Each pin of a vacuum feedthrough passes loosely through an alumina insulator. A small part on the air side must seal the gap between pin and ceramic.

- Datum: the insulator's flat outer face, which can be metallised. The hole in it is 1.8 mm and the pin 1.6 mm.
- Pins stand on a 7.9 mm square with up to 40 V between them. Keep at least 2.5 mm between neighbouring seals.
- The shortest pins stand 16.6 mm out of the face. Leave at least 11 mm of that bare for a plug's contact.
- The same part must suit molybdenum pins, which grow less than alumina, and thermocouple extension alloys, which grow about twice as much.
- Leak below 1e-9 mbar l/s, with bakes at 250 °C.
- Eight per product: 320 a year.

One part has to seal two kinds of pin to one ceramic, so it needs some give between its two joints. I make it a thin tube with a foot, turned from Kovar, which grows nearly as alumina does.

The foot is 5 mm across and 0.4 mm thick round a 2.8 mm bore. That gives a ring 1.1 mm wide to braze to the insulator, and leaves 2.9 mm between neighbouring feet.

At the top the bore narrows to 1.7 mm for 2 mm of length, where the pin is brazed in with 0.05 mm a side. Between the joints runs a wall 0.35 mm thick that stands 0.6 mm clear of the pin. It can bend a little when the pin grows more or less than the ceramic, so the strain doesn't all land on the braze at the foot.

At 4.5 mm tall, the cap leaves 12.1 mm of the shortest pin bare.

The model, in FreeCAD:

```python
"""Pin cap. Its foot is brazed to the insulator, and its top to the pin."""

import FreeCAD as App
import Part
from FreeCAD import Vector

BRAZE_GAP = 0.05
PIN_CAP_D, PIN_CAP_BORE, PIN_CAP_L, PIN_CAP_LAP, PIN_CAP_FOOT, PIN_CAP_BRIM = 3.5, 2.8, 4.5, 2, 5, 0.4  # Kovar, round each pin
PIN_D = 1.6


def section(*corners):
    """The half section of a round piece, from (diameter, z) corners."""
    points = [Vector(d / 2, 0, z) for d, z in corners]
    return Part.Face(Part.makePolygon(points + points[:1]))


hole, free = PIN_D + 2 * BRAZE_GAP, PIN_CAP_L - PIN_CAP_LAP
cap = section((PIN_CAP_BORE, 0), (PIN_CAP_FOOT, 0), (PIN_CAP_FOOT, PIN_CAP_BRIM), (PIN_CAP_D, PIN_CAP_BRIM), (PIN_CAP_D, PIN_CAP_L),
              (hole, PIN_CAP_L), (hole, free), (PIN_CAP_BORE, free)).revolve(Vector(0, 0, 0), Vector(0, 0, 1), 360)

result = cap
Part.show(result)
```
